- Clamps the small plastic seal in which a sampling needle seats at 600 bar. Laboratories undo it to change the seal.
- Heights from the top of the sheet that carries the seat, mm. The drip cup's floor, 2 thick, lies between this sheet and the seat's flange.
- Seat: thread M8×0.5 from 4.3 to 6.5, then a plain nose 7 across to 7.5. A flange 12 across ends at 2.8.
- Seal: 4 across, top at 7.7. It must be pressed down with 1,170 N, and the cap must touch nothing else of the seat.
- Needle: 1.1 across, comes down the axis, may arrive slightly off centre.
- A vial, 11.6 across, is stood on top at height 10.
- A drip cup surrounds it: 18 inside at height 2, 19 at height 8.
- Wet with solvents and salt buffers.
- 3,000 a year, and spares.

Everything happens within 7 mm of height, so the roof is as thick as that allows: from the seal at 7.7 to the vial at 10, or 2.3 mm. The clamping force shears it over π × 4 × 2.3 = 29 mm², which gives 40 MPa. Stainless steel 303 bears that and the solvents, and turns well; chloride buffers can pit it, so spills must be rinsed off. Bending round the needle's hole stresses the roof several times more, so the cap is to be tested under the full force.

The cap starts at 3.2, which is 0.4 mm above the seat's flange, and its roof stays 0.2 mm above the seat's nose. All the force therefore goes into the seal. The fine thread engages over 2.2 mm, a little over four turns.

It is made from 11 mm hexagon bar, so the spanner flats cost nothing. The corners, 12.7 mm across, leave 2.6 mm in the cup for a thin socket. A 1.6 mm hole passes the needle, and a 90° mouth 3.6 mm wide guides it in. The flat top, 9 mm across, carries the vial.

CAD program (build123d, mm):

```python
"""Seat cap."""

import math
from collections import namedtuple
from build123d import *

SEAT_TOP = 60
TOWER_FOOT = 50
RIGHT = (1, 0, 0)
REAR = (0, 1, 0)
UP = (0, 0, 1)


def discs(points, d):
    with BuildSketch() as sketch:
        with Locations(*points):
            Circle(d / 2)
    return sketch.sketch


def disc(d, at=(0, 0)):
    return discs([at], d)


def prism(sketch, start, end, axis="z", draft=0, edge=0):
    """Extrudes a sketch from start to end along x (sketch in y, z), y (x, z) or z (x, y); draft narrows it toward the end, whose edge may be rounded."""
    plane = {"x": Plane.YZ.offset(start), "y": Plane.XZ.offset(-start), "z": Plane.XY.offset(start)}[axis]
    way = Vector({"x": RIGHT, "y": REAR, "z": UP}[axis]) * math.copysign(1, end - start)
    solids = []
    for face in sketch.faces():
        solid = Solid.extrude(plane * face, way * abs(end - start))
        if draft:
            solid = solid.draft([f for f in solid.faces() if abs(f.normal_at().dot(way)) < 0.5], Plane(plane.origin, z_dir=way), draft)
        if edge:
            solid = solid.fillet(edge, solid.faces().sort_by(Axis((0, 0, 0), way))[-1].edges())
        solids.append(solid)
    return solids


def cut(*sizes, **options):
    add(prism(*sizes, **options), mode=Mode.SUBTRACT)


def spun(points):
    """The solid that a section (diameter, z) sweeps about z."""
    return Solid.revolve(Face(Wire.make_polygon([(d / 2, 0, z) for d, z in points])), 360, Axis.Z)


Round = namedtuple("Round", "outside inside grooves", defaults=((), ()))


def turned(section):
    """Revolves a round piece, then cuts its grooves (diameter, from, to)."""
    (_, low), (_, high) = section.outside[0], section.outside[-1]
    add(spun([(0, low), *section.outside, (0, high)]))
    if section.inside:
        add(spun([(0, section.inside[0][1])] * bool(section.inside[0][0]) + list(section.inside) + [(0, section.inside[-1][1])] * bool(section.inside[-1][0])), mode=Mode.SUBTRACT)
    for d, start, end in section.grooves:
        cut(disc(3 * d) - disc(d), start, end)


SEAT_HEAD = SEAT_TOP - TOWER_FOOT
NEEDLE_SEAL_Z = (5.4, 7.7)
CAP_THREAD = 8
CAP_PITCH = 0.5
CAP_Z = 3.2
CAP_FLATS = 11
SEAT_THREAD = (4.3, 6.5)
CAP_DEPTH, CAP_HOLE = SEAT_THREAD[1] + 0.2, 1.6
CAP = Round([(CAP_FLATS, CAP_Z), (12.7, CAP_Z + 0.5), (12.7, SEAT_HEAD - 1.4), (9, SEAT_HEAD)],
            [(CAP_THREAD, CAP_Z), (CAP_THREAD, CAP_DEPTH), (CAP_THREAD - CAP_PITCH, CAP_DEPTH), (CAP_THREAD - CAP_PITCH, NEEDLE_SEAL_Z[1]), (CAP_HOLE, NEEDLE_SEAL_Z[1]), (CAP_HOLE, SEAT_HEAD - 1), (CAP_HOLE + 2, SEAT_HEAD)])

with BuildPart() as cap:
    turned(CAP)
    with BuildSketch(Plane.XY.offset(CAP_Z)):
        RegularPolygon(CAP_FLATS / 2, 6, major_radius=False)
    extrude(amount=SEAT_HEAD - CAP_Z, mode=Mode.INTERSECT)

result = cap.part
```
